A nightstand's lowest panel joins two side walls 400 mm apart and holds the legs; 3,000 are needed a year. Measured from the cabinet's front, each wall presents connector bolts at 78 and 302 mm, reaching 34 mm inwards with 7.6 mm shanks, and 6 mm dowels at 46 and 334 that project 18 mm. All lie 7.5 mm above the underside. The body is 380 deep. A 3 mm back sheet stands in the panel's top, centred at 370 and 5.5 mm deep. Under each end lies a 3 mm steel leg strip, whose 4 × 14 mm screws come 30 mm in from the wall at 46, 142, 238 and 334. The strip has 12 mm openings 34 mm in, at 78 and 302. A sideways push on a leg pulls 143 N on each screw. Drawers hang from the walls, not on this panel.

I make this a plain rectangle of 15 mm melamine-faced MDF, 400 × 379 mm, with 1 mm left at the front for an edge strip. It is sawn, then routed on its faces and drilled in its ends.

The bolts reach 34 mm in, so standard 15 mm cams sit there, in bores 12.5 deep that leave 2.5 mm of board. They open downwards: the top stays clean, and the strips' openings let a screwdriver tighten them with the legs on. Passages of 8 mm clear the bolt shanks, and the dowel holes are 19 deep for 18 mm of dowel.

The leg screws pass 3 mm of steel and enter 11 mm, so their 2.8 mm pilots are 12 deep and stay blind. They pull on the face of the board, where MDF holds better than in its edge. The groove for the back is 3.4 wide and 6 deep, in the top face, and runs from end to end so that the cutter passes straight through.

The model, in FreeCAD:

```python
"""Bottom, modelled upside down: its underside is on z = 0 and its top on z = -15.

y = 0 is the middle of the cabinet's depth; the front is at y = -190.
"""

import FreeCAD as App
import Part
from FreeCAD import Vector

WIDTH = 430
DEPTH = 380
BOARD, BAND = 15, 1
INNER = WIDTH - 2 * BOARD
GROOVE_W = 3.4
GROOVE_D = 6
BACK_Y = DEPTH / 2 - 10
CAM_D = 15
CAM_DEPTH = 12.5
CAM_EDGE = 34
BOLT_PASSAGE = 8
DOWEL_D = 6
FACE_DEPTH, EDGE_DEPTH = 12, 19  # blind holes in a face and in an edge
CAM_YS, DOWEL_YS = (-112, 112), (-144, 144)  # on the 32 mm grid
LEG_SCREW_X, LEG_SCREW_YS = 170, (-144, -48, 48, 144)  # leaves room beside the leg for a screwdriver's handle
LEG_PILOT = 2.8
HANDS = (1, -1)
LEG_SCREWS = [(-hand * LEG_SCREW_X, y) for hand in HANDS for y in LEG_SCREW_YS]


def cam_bores(ys):
    return [(hand * (INNER / 2 - CAM_EDGE), y) for hand in HANDS for y in ys]


def bore(places, d, depth):
    """Blind holes from the face on z = 0, the panel's underside."""
    return [
        Part.makeCylinder(d / 2, depth, Vector(x, y, 0), Vector(0, 0, -1))
        for x, y in places
    ]


def edge_bore(hand, ys, d, depth):
    """Blind holes in one of a panel's end edges."""
    return [
        Part.makeCylinder(d / 2, depth, Vector(hand * INNER / 2, y, -BOARD / 2), Vector(-hand, 0, 0))
        for y in ys
    ]


def make_cross_panel(length_y, middle_y, cam_ys, dowel_ys):
    """A board between the sides, bored for cams and dowels at both ends."""
    panel = Part.makeBox(
        INNER, length_y, BOARD, Vector(-INNER / 2, middle_y - length_y / 2, -BOARD)
    )
    panel = panel.cut(bore(cam_bores(cam_ys), CAM_D, CAM_DEPTH))
    for hand in HANDS:
        panel = panel.cut(edge_bore(hand, cam_ys, BOLT_PASSAGE, CAM_EDGE))
        panel = panel.cut(edge_bore(hand, dowel_ys, DOWEL_D, EDGE_DEPTH))
    return panel


groove = Part.makeBox(
    INNER, GROOVE_W, GROOVE_D, Vector(-INNER / 2, BACK_Y - GROOVE_W / 2, -BOARD)
)

result = (
    make_cross_panel(DEPTH - BAND, BAND / 2, CAM_YS, DOWEL_YS)
    .cut(bore(LEG_SCREWS, LEG_PILOT, FACE_DEPTH))
    .cut(groove)
)
Part.show(result)
```
